The platen carries the moving mould half and passes 1,750 kN to a lock at each corner. Datum: mould axis, mould face; sizes in mm.

- Mould face: M20 on a 140 grid, 250 centring bore.
- Tie bars, 150 diameter, pass at ±635 across, ±550 up, without touching.
- Seats 400 behind the face: four locks, 310 wide x 300 high, M16 at ±117 across and ±112 up from each bar; an ejector flange, 380 x 480, M16 at ±160, rod 60; a sensor hub, 240 wide x 60 high, 405 above the axis, M5 at ±38 up from its middle.
- Shoes: top faces 705 below the axis, centred ±700, 126 wide, five M20 at 55 pitch, 65 to 285 behind the face.
- Two travel drives, diagonally opposite at 915 across, 545 up (top left and bottom right, seen on the mould face): seats 110 behind the face, 215 diameter, M16 at ±65; nut housings 130 diameter pass through.

Mass below 5 t. Sixty a year.

Force runs from the mould in the middle to four corners, so metal belongs in the face, the corners and the lines between them. A solid block of 1,520 x 1,360 x 400 mm would weigh 6.5 t. This one is a cored sand casting in steel, which is stiffer than ductile iron.

Four hollows start 115 mm behind the mould face, deep enough to leave the M20 threads solid metal. Crossed ribs, 80 mm wide, part them and lead to the corner bosses, which keep the full 400 mm depth. Slanted flanks join the bosses to the ejector's seat. Eight 90 mm holes in the back hold the cores and let the sand out.

The sides have 1.2° of draft, and the mould face and back 5 mm of stock. The 160 mm bores clear the bars by 5 mm all round. The holes for the nut housings are bored from the solid to 140 mm, in the set-up that bores for the tie bars, and clear the housings by 5 mm too. Left as cast, 134 mm wide at the mould face, they would leave 2 mm all round, and a steel casting of this size can be further out than that 915 mm from its axis. Bending under full clamp force is still to be measured.

The model, in CadQuery:

```python
"""Moving platen. It lies on its mould face, with the origin on the mould axis: y is up in the machine, z runs back from the face.
Constants such as AXIS_Z, SHOE_Z and TRAVEL_X are places in the machine, measured from the floor and the fixed mould face."""

import math
import cadquery as cq

PITCH = {3: 0.5, 4: 0.7, 5: 0.8, 6: 1, 8: 1.25, 10: 1.5, 12: 1.75, 16: 2, 20: 2.5, 24: 3}
CLEARANCE = {3: 3.4, 4: 4.5, 4.2: 4.8, 5: 5.5, 6: 6.6, 8: 9, 10: 11, 12: 13.5, 16: 17.5, 20: 22, 24: 26}
SHEET = 3
AXIS_Z, MOVING_FACE = 1745, -870
PLATEN_RAIL_Y = 700
SHOE_X = (-1430, -660)
SHOE_Z = (940, 1040)
SHOE_ARCH = 50
SHOE_BOLTS = (5, 55)
PLATEN_T, PLATEN_DRAFT, PLATEN_R, SLAB_T = 400, 1.2, 60, 110
PLATEN_STOCK, CORE_PRINT = 5, 80  # machining stock and core prints of the castings
CELL_Z, CELL_RIB, CELL_WALL, CELL_R = (115, 285), 80, 85, 25  # four hollows between crossed ribs keep the sections to 150
CORE_HOLE_D = 90
MOVING_HALF, MOVING_V, MOVING_BOSS_U, MOVING_BOSS_V = 760, 680, (465, 800), (385, 720)
FLANK_FOOT, FLANK_TOP, FLANK_RISE, FLANK_T, RIB_T, RIB_LEAN, HUB_HALF = (730, 650), (400, 380), 380, 105, 80, 110, (215, 460)
MOVING_CORE_HOLES = [(a * u, b * v) for u, v in ((470, 150), (130, 520)) for a in (-1, 1) for b in (-1, 1)]
CENTRING_BORE = 250
MOULD_GRID = 140
MOULD_GRID_ROWS, MOULD_GRID_RIM = 9, 30  # no hole is nearer than the rim to a bore
TIE_Y = 635
TIE_Z = 550
TIE_BORE = 160
DRAFT = 1.5
SPOT_FACE = 2  # through the cast skin of the locks' covers, under the heads of their screws
SENSOR_HUB, MOVING_HUB_Z = (240, 60, 50), 2150
LOCK_R = 70
LOCK_L = 150
LOCK_COVER_T = 40
LOCK_BOLTS = (112, 117)
SPINDLE_Y = 915
SPINDLE_Z = 545
TRAVEL_X = (-1640, -980)
TRAVEL_EYE_D = 226
TRAVEL_EYE_FLARE = 35
TRAVEL_BRACKET_T = MOVING_FACE - TRAVEL_X[1]
MOULD_PLATE = 46
NUT_HOUSING = (130, 165)


def both(half, middle=0):
    return middle - half, middle + half


def mid(span):
    return (span[0] + span[1]) / 2


def size(span):
    return span[1] - span[0]


def row(count, pitch, middle=0):
    return [middle + (i - (count - 1) / 2) * pitch for i in range(count)]


def rods(points, diameter, span):
    return cq.Workplane("XY", origin=(0, 0, span[0])).pushPoints(points).circle(diameter / 2).extrude(size(span))


def tap_depth(d, length, grip):
    """Depth of the tapped hole for a screw; grip is the length that it passes through freely."""
    return length + math.ceil(3.5 * PITCH[d] + 0.3 * d) - grip


SIDES = (-1, 1)
CORNERS = [(u, v) for v in SIDES for u in SIDES]
TIES = [(u * TIE_Y, v * TIE_Z) for u, v in CORNERS]
SPINDLES = [(side * SPINDLE_Y, side * SPINDLE_Z) for side in SIDES]
MOULD_PLAN = [(u, v) for u in row(MOULD_GRID_ROWS, MOULD_GRID) for v in row(MOULD_GRID_ROWS, MOULD_GRID)
              if min(math.hypot(u, v) - CENTRING_BORE / 2, math.hypot(abs(u) - TIE_Y, abs(v) - TIE_Z) - TIE_BORE / 2) > MOULD_GRID_RIM]
ARCH_PLAN = [(u, MOVING_FACE - x) for u in both(PLATEN_RAIL_Y) for x in row(*SHOE_BOLTS, mid(SHOE_X))]
LOCK_PLAN = [(u + a, v + b) for u, v in TIES for a in both(LOCK_BOLTS[1]) for b in both(LOCK_BOLTS[0])]
TRAVEL_PLAN = [(u + a, v + b) for u, v in SPINDLES for a in both(65) for b in both(65)]
EJECTOR_PLAN = [(u, v) for u in both(160) for v in both(160)]
HUB_PLAN = [(0, v) for v in both(SENSOR_HUB[1] / 2 + 8, MOVING_HUB_Z - AXIS_Z)]


def drafted(sketch, span, taper=PLATEN_DRAFT):
    return cq.Workplane("XY").placeSketch(sketch).extrude(size(span), taper=taper).translate((0, 0, span[0]))


def rounded(width, height, radius, centres=((0, 0),)):
    return cq.Sketch().push(list(centres)).rect(width, height).reset().vertices().fillet(radius).reset()


def frustum(foot, top, span, radius):
    """A block between two centred rectangles with these half sizes, rounded along its slanted edges."""
    front, side = (
        cq.Workplane(plane)
        .workplane(offset=-AXIS_Z)
        .polyline([(-low, span[0]), (low, span[0]), (high, span[1]), (-high, span[1])])
        .close()
        .extrude(2 * AXIS_Z)
        for plane, low, high in zip(("XZ", "YZ"), foot, top)
    )
    return front.intersect(side).edges("not #Z").fillet(radius)


def drafted_boss(points, diameter, span):
    return drafted(cq.Sketch().push(points).circle(diameter / 2).reset(), span)


def flipped(points, across, up=1):
    """A polygon mirrored into another quarter, still anticlockwise."""
    points = [(across * u, up * v) for u, v in points][::across * up]
    return cq.Sketch().polygon(points + points[:1])


def platen_cells(half_u, half_v):
    """The hollows of a platen, before its back is shaped."""
    lean = math.degrees(math.atan2(TIE_Z, TIE_Y))
    plan = (
        cq.Sketch()
        .rect(2 * (half_u - CELL_WALL), 2 * (half_v - CELL_WALL))
        .rect(4 * TIE_Y, CELL_RIB, angle=-lean, mode="s")
        .rect(4 * TIE_Y, CELL_RIB, angle=lean, mode="s")
        .circle(CENTRING_BORE / 2 + CELL_WALL, mode="s")
        .push(TIES)
        .circle(TIE_BORE / 2 + CELL_WALL, mode="s")
        .reset()
        .clean()
        .vertices()
        .fillet(CELL_R)
        .reset()
    )
    return drafted(plan, CELL_Z, DRAFT)


def make_moving_form():
    """The outside of the moving platen: a slab, four corner bosses, and flanks that slant up to the ejector's seat."""
    back, eye = PLATEN_T + PLATEN_STOCK, (-PLATEN_STOCK, TRAVEL_BRACKET_T + PLATEN_STOCK)
    bosses = [(u * mid(MOVING_BOSS_U), v * mid(MOVING_BOSS_V)) for u, v in CORNERS]
    form = (
        drafted(rounded(2 * MOVING_HALF, 2 * MOVING_V, PLATEN_R), (-PLATEN_STOCK, SLAB_T))
        .union(frustum(FLANK_FOOT, FLANK_TOP, (SLAB_T, FLANK_RISE), PLATEN_R))
        .union(drafted(rounded(2 * HUB_HALF[0], 2 * HUB_HALF[1], PLATEN_R), (SLAB_T, back)))
        .union(frustum((MOVING_HALF - 10, RIB_T / 2 + 15), (MOVING_HALF - RIB_LEAN, RIB_T / 2), (SLAB_T, FLANK_RISE), 20))
        .union(frustum((RIB_T / 2 + 15, MOVING_V - 10), (RIB_T / 2, MOVING_V - RIB_LEAN), (SLAB_T, FLANK_RISE), 20))
        .union(drafted(rounded(size(MOVING_BOSS_U), size(MOVING_BOSS_V), LOCK_R, bosses), (-PLATEN_STOCK, back)))
    )
    rib = [(RIB_T - 10, 0), (TIE_Y, TIE_Z - RIB_T + 20), (TIE_Y - RIB_T + 10, TIE_Z), (0, RIB_T - 20)]
    for u, v in CORNERS:
        form = form.union(drafted(flipped(rib, u, v), (SLAB_T, back)))
    neck = TRAVEL_EYE_D / 2 - 8
    arm = [(SPINDLE_Y, SPINDLE_Z - neck), (SPINDLE_Y, SPINDLE_Z + neck), (MOVING_HALF - 30, SPINDLE_Z + neck + TRAVEL_EYE_FLARE),
           (MOVING_HALF - 30, SPINDLE_Z - neck - TRAVEL_EYE_FLARE)]
    for side, spindle in zip(SIDES, SPINDLES):  # eyes for the travel drives
        form = form.union(drafted_boss([spindle], TRAVEL_EYE_D, eye))
        form = form.union(drafted(flipped(arm, side, side), (-PLATEN_STOCK, TRAVEL_BRACKET_T - 5)))
    return form


def make_moving_hollows():
    return (
        platen_cells(MOVING_HALF + 10, MOVING_V + 10)
        .intersect(frustum(FLANK_FOOT, FLANK_TOP, (SLAB_T - FLANK_T, FLANK_RISE - FLANK_T), PLATEN_R))
        .union(drafted_boss(MOVING_CORE_HOLES, CORE_HOLE_D, (CELL_Z[0] + 5, PLATEN_T + CORE_PRINT)))
    )


# the machined faces: mould face, back, and the seats on the shoes
SEAT = SHOE_Z[1] - AXIS_Z
machined = cq.Workplane("XY").box(2 * AXIS_Z, AXIS_Z - SEAT, PLATEN_T, centered=(True, False, False)).translate((0, SEAT, 0))

platen = (
    make_moving_form()
    .cut(make_moving_hollows())
    .intersect(machined)
    .cut(rods(TIES, TIE_BORE, (0, PLATEN_T)))
    .cut(rods([(0, 0)], CENTRING_BORE, (0, PLATEN_T)))
    .cut(rods(SPINDLES, TRAVEL_EYE_D - 2, (TRAVEL_BRACKET_T, TRAVEL_BRACKET_T + PLATEN_STOCK)))
    .cut(rods(SPINDLES, NUT_HOUSING[0] + 10, (0, TRAVEL_BRACKET_T)))  # bored from the solid, with the tie bars' bores
)

# tapped holes in the mould face, the back and the seats, then the clear holes of the travel drives
lock_grip = LOCK_L + LOCK_COVER_T - SPOT_FACE
arch_holes = (
    cq.Workplane("XZ", origin=(0, SEAT, 0))
    .pushPoints(ARCH_PLAN)
    .circle(20 / 2)
    .extrude(-tap_depth(20, 80, size(SHOE_Z) - SHOE_ARCH))
)
platen = (
    platen
    .cut(rods(MOULD_PLAN, 20, (0, tap_depth(20, 80, MOULD_PLATE))))
    .cut(rods(LOCK_PLAN, 16, (PLATEN_T - tap_depth(16, 220, lock_grip), PLATEN_T)))
    .cut(rods(EJECTOR_PLAN, 16, (PLATEN_T - tap_depth(16, 75, 40), PLATEN_T)))
    .cut(rods(HUB_PLAN, 5, (PLATEN_T - tap_depth(5, 8, SHEET), PLATEN_T)))
    .cut(arch_holes)
    .cut(rods(TRAVEL_PLAN, CLEARANCE[16], (0, TRAVEL_BRACKET_T)))
)

result = platen
```
